A needle and a gripping wire run in two fine steel tubes. This part carries both tubes, so that they are changed together by hand and return to the same place.

Datum: x = 0 on the needle tube, y = 0 at the carrier's top edge, up positive; the carrier's back is the seat plane.
- Seat: three fixed balls, 1.5 mm in diameter. Centres at (1.3, -1.6) and (0, -17), both 0.56 mm behind the seat plane, and at (-4.3, -1.8), 0.75 mm behind it.
- A magnet, 4 mm across, at (-0.3, -6), 0.3 mm behind the seat plane, must hold the carrier with about 2 N.
- Tubes: 0.3 mm in diameter, welded on the front; one along x = 0, the other from (-0.9, -20) to (-2.7, 0).
- Cameras watch the needle's tip at y = -23: at y = -20 the carrier may be 4 mm wide at most, with nothing below -21.
- 5 a year, near saline.

The magnet must pull on the carrier itself, and the tubes must weld to it, so I choose 430, a magnetic stainless steel. It is laser cut from 0.61 mm strip; five a year wouldn't pay for a stamping die.

The three balls should fix it without forcing it. One sits in a 1 mm hole, one in a 1 mm groove along the plate, and one touches the flat back. Hole and groove let their balls in by 0.19 mm. The groove is ground 0.3 mm deep, so its ball bears on the edges and never on the floor. The holes are drilled in a jig; a second one mirrors the first. The magnet pulls inside the triangle of the balls, so the plate can't rock.

The plate is 13 mm wide at the top, to cover the outer ball, and tapers to 3.2 mm at y = -20, which still backs both tubes. Two small dimples mark the front.

CAD program (CadQuery, mm):

```python
"""Cartridge plate. The guide tubes are welded on in a jig that has the same three balls as the seat."""

from math import radians, tan
import cadquery as cq

SIDES = (-1, 1)
CARTRIDGE = (13, 0.61, 20)
CARTRIDGE_HOLES = 2.6
CARTRIDGE_HOLE, CARTRIDGE_HOLE_Z, DIMPLE_D, DIMPLE_AT = 1, -1.6, 1.1, (3.6, -3.9)
SEAT_GROOVE = (4.5, 0.3)

CARTRIDGE_OUTLINE = [(CARTRIDGE[0] / 2, 0), (CARTRIDGE[0] / 2, -2.3), (3, -8), (1.6, -CARTRIDGE[2])]

plate = (
    cq.Workplane("XY")
    .polyline(CARTRIDGE_OUTLINE + [(-x, y) for x, y in reversed(CARTRIDGE_OUTLINE)])
    .close()
    .extrude(CARTRIDGE[1])
)

holes = (
    cq.Workplane("XY")
    .pushPoints([(s * CARTRIDGE_HOLES / 2, CARTRIDGE_HOLE_Z) for s in SIDES])
    .circle(CARTRIDGE_HOLE / 2)
    .extrude(CARTRIDGE[1])
)

groove = (
    cq.Workplane("XY")
    .box(CARTRIDGE_HOLE, SEAT_GROOVE[0], SEAT_GROOVE[1], centered=(True, False, False))
    .translate((0, -CARTRIDGE[2], 0))
)

dimple = (
    cq.Workplane("XZ")
    .polyline([(0, 0), (DIMPLE_D / 2, 0), (0, -DIMPLE_D / 2 / tan(radians(59)))])
    .close()
    .revolve(360, (0, 0), (0, 1))
)

result = plate.cut(holes).cut(groove)
for s in SIDES:
    result = result.cut(dimple.translate((s * DIMPLE_AT[0], DIMPLE_AT[1], CARTRIDGE[1])))
```
